The rear shell of a robot's head needs holding from inside. Two of these reach back to it from an upright bracket in the front of the head.

- Bracket: a 3 mm plate with a 4.5 mm hole for each; a screw comes from its front.
- Shell: 3 mm ABS, flat at that place, its inner face 220 mm behind the bracket's rear face. It has a 5.5 mm hole, and a screw with a rubber washer comes from outside.
- The two lie level, 52 mm apart.
- The shell weighs about 0.5 kg. Someone may push on it with 55 N, straight forward.
- The shell comes off for service, again and again.
- 60 a year; indoors.

A plain rod with a thread in each end does this with the fewest cuts: faced to 220 mm, chamfered, and tapped M4, 12 mm deep, at both ends.

I take 12 mm aluminium bar. Half the shell's weight, 2.5 N, at the far end of 220 mm gives 550 N mm, or about 3 MPa in the rod. A forward push only compresses it. Strength would allow less, but the end faces need the diameter: they stand square on the bracket's sheet, and they back the plastic shell round its 5.5 mm hole, so that the screw clamps the shell and doesn't pull it inward.

Aluminium keeps weight off the turning head, and its threads stand repeated removal with an M4 screw that only has to hold a light shell.

The part in FreeCAD (millimetres):

```python
"""Head stay. It stands on z = 0, the bracket's rear face; in the head it lies level, and z runs back to the shell."""

import FreeCAD as App
import Part
from FreeCAD import Vector

WALL = 3  # vacuum-formed shells
HEAD_FRONT = 100
HEAD_BACK = 145
THIN = 3
TAP_DEPTH = {4: 12, 6: 14}  # depth of thread in a rod's end, by thread
STAY_D = 12
SCREEN_DEPTH = 19
BRACKET_Y = SCREEN_DEPTH - HEAD_FRONT
HEAD_STAY_LENGTH = HEAD_BACK - WALL - BRACKET_Y - THIN


def tap_drilled(shape, thread, depth, places, way):
    """Blind tapped holes: the thread, and below it the tap drill's run-out."""
    core = {4: 3.3, 6: 5}[thread]
    for at in places:
        shape = shape.cut(Part.makeCylinder(thread / 2, depth, at, way))
        shape = shape.cut(Part.makeCylinder(core / 2, depth + thread / 2, at, way))
    return shape


diameter = STAY_D
length = HEAD_STAY_LENGTH
thread = 4

rod = Part.makeCylinder(diameter / 2, length)
rod = rod.makeChamfer(0.5, [e for e in rod.Edges if isinstance(e.Curve, Part.Circle)])
rod = tap_drilled(rod, thread, TAP_DEPTH[thread], [Vector(0, 0, 0)], Vector(0, 0, 1))
rod = tap_drilled(rod, thread, TAP_DEPTH[thread], [Vector(0, 0, length)], Vector(0, 0, -1))

result = rod
Part.show(result)
```
